- Joins a servo's output shaft to the sheet bracket that it turns.
- Datum: the horn's lowest permitted plane, 1 mm above the servo case.
- Shaft: standard 25-tooth servo spline, 5.9 mm across, ending 3.2 mm above the datum, tapped M3 in its end.
- Centre screw: M3 x 6, head 5 mm across and 2 mm high.
- Bracket: 2 mm sheet lying 4.5 mm above the datum, with an 8 mm centre hole and four 3.2 mm holes on a 14 mm circle. M3 x 6 screws enter from the bracket's side, and there is no access behind for nuts.
- The centre screw's head must not stand above the sheet.
- Torque: 1.96 N m at stall, both ways.
- Used outdoors. 20,000 a year.

With no room for nuts, the horn itself has to hold the threads. I turn it from 6061-T6 bar: a 20 mm disc, 2.5 mm thick, on a 9 mm hub. Four M3 holes through the disc give five turns of thread each, and each screw carries 1.96 / (4 x 0.007) = 70 N at stall.

The spline is broached 3.2 mm deep from the hub end. An undercut of 6.3 mm at the bottom lets the broach's chips break off, and a cone at the mouth leads the shaft in. About 2 mm of full tooth remains: 710 N over 25 flanks of 0.375 x 2 mm is 38 MPa, which is light for this alloy.

The centre screw's head sits in a recess 0.4 mm deep, so it stands 1.6 mm proud and stays inside the bracket's 2 mm sheet. Under it, 0.9 mm of metal is left to clamp the horn to the shaft.

CAD program (CadQuery, mm):

```python
"""Horn."""

import math
import cadquery as cq


class Gear:
    def __init__(self, module, teeth, shift, tip, thinned):
        self.module, self.teeth, self.shift, self.tip, self.thinned = module, teeth, shift, tip, thinned


ROOT_ROUND = 0.25  # height of the root's rounding, in modules
SPLINE, SPLINE_ANGLE, SPLINE_D = Gear(0.22, 25, 0, 5.94, 0.01), 30, 5.9  # the standard 25-tooth servo spline
SHAFT_TOP = 45.2
HORN_Z, HORN_D, HORN_DISC_T, HORN_HUB_D, HORN_H = 42, 20, 2.5, 9, 4.5
HORN_SOCKET = SHAFT_TOP - HORN_Z
HORN_RECESS_D, HORN_RECESS = 5.6, 0.4
HORN_RELIEF_D, HORN_RELIEF = 6.3, 0.7  # undercut in which the broach's chips break off
HORN_CIRCLE = 14
SMALL_HOLE = 3.2
CROSS = [(HORN_CIRCLE / 2, 0), (0, HORN_CIRCLE / 2), (-HORN_CIRCLE / 2, 0), (0, -HORN_CIRCLE / 2)]


def root_d(gear):
    return gear.module * (gear.teeth - 2.5 + 2 * gear.shift)


def flank(gear, outside=None, thinner=0, angle=20):
    """Radius and half angle of a tooth: over the rounded root, and at the start, middle and tip of the involute."""
    module, teeth, shift = gear.module, gear.teeth, gear.shift
    pressure = math.radians(angle)
    base, root, tip = module * teeth / 2 * math.cos(pressure), root_d(gear) / 2 + ROOT_ROUND * module, (outside or gear.tip) / 2
    thickness = module * (math.pi / 2 + 2 * shift * math.tan(pressure)) - gear.thinned - thinner

    def half_angle(radius):
        roll = math.acos(min(base / radius, 1))
        return thickness / (module * teeth) + math.tan(pressure) - pressure - math.tan(roll) + roll

    start = max(base, root)
    return [(r, half_angle(r)) for r in (root, start, (start + tip) / 2, tip)]


def polar(radius, angle):
    return radius * math.cos(angle), radius * math.sin(angle)


def gear_outline(gear, **form):
    """Involute teeth, the first of them on +x."""
    root, start, middle, tip = flank(gear, **form)
    pitch = 2 * math.pi / gear.teeth
    outline = cq.Workplane("XY").moveTo(*polar(root[0], -root[1]))
    for k in range(gear.teeth):
        at = k * pitch
        rising, falling = ([polar(r, at + side * a) for r, a in (root, start, middle, tip)] for side in (-1, 1))
        if start[0] > root[0]:
            outline = outline.lineTo(*rising[1])
        outline = (
            outline.threePointArc(rising[2], rising[3])
            .threePointArc(polar(tip[0], at), falling[3])
            .threePointArc(falling[2], falling[1])
        )
        if start[0] > root[0]:
            outline = outline.lineTo(*falling[0])
        outline = outline.threePointArc(polar(root_d(gear) / 2, at + pitch / 2), polar(root[0], at + pitch - root[1]))
    return outline.close()


HORN_SPLINE = dict(gear=SPLINE, angle=SPLINE_ANGLE, outside=SPLINE_D + 0.04, thinner=-0.02)
HORN_BORE = 5.15

disc = (
    cq.Workplane("XY", origin=(0, 0, HORN_H - HORN_DISC_T))
    .circle(HORN_D / 2)
    .extrude(HORN_DISC_T)
    .edges("%CIRCLE")
    .chamfer(0.3)
)
relief = (
    cq.Workplane("XY", origin=(0, 0, HORN_SOCKET - HORN_RELIEF))
    .circle(HORN_RELIEF_D / 2)
    .extrude(HORN_RELIEF)
)
lead_in = cq.Solid.makeCone(SPLINE_D / 2 + 0.1, HORN_BORE / 2, SPLINE_D / 2 + 0.1 - HORN_BORE / 2)

horn = (
    cq.Workplane("XY")
    .circle(HORN_HUB_D / 2)
    .extrude(HORN_H)
    .faces("<Z")
    .edges()
    .chamfer(0.3)
    .union(disc)
    .cut(cq.Workplane("XY").circle(HORN_BORE / 2).extrude(HORN_SOCKET))
    .cut(gear_outline(**HORN_SPLINE).extrude(HORN_SOCKET))  # 25-tooth servo spline
    .cut(relief)
    .cut(lead_in)
    .faces(">Z")
    .workplane(origin=(0, 0, HORN_H))
    .cboreHole(SMALL_HOLE, HORN_RECESS_D, HORN_RECESS)
    .faces(">Z")
    .workplane(origin=(0, 0, HORN_H))
    .pushPoints(CROSS)
    .hole(3)  # M3
)

result = horn
```
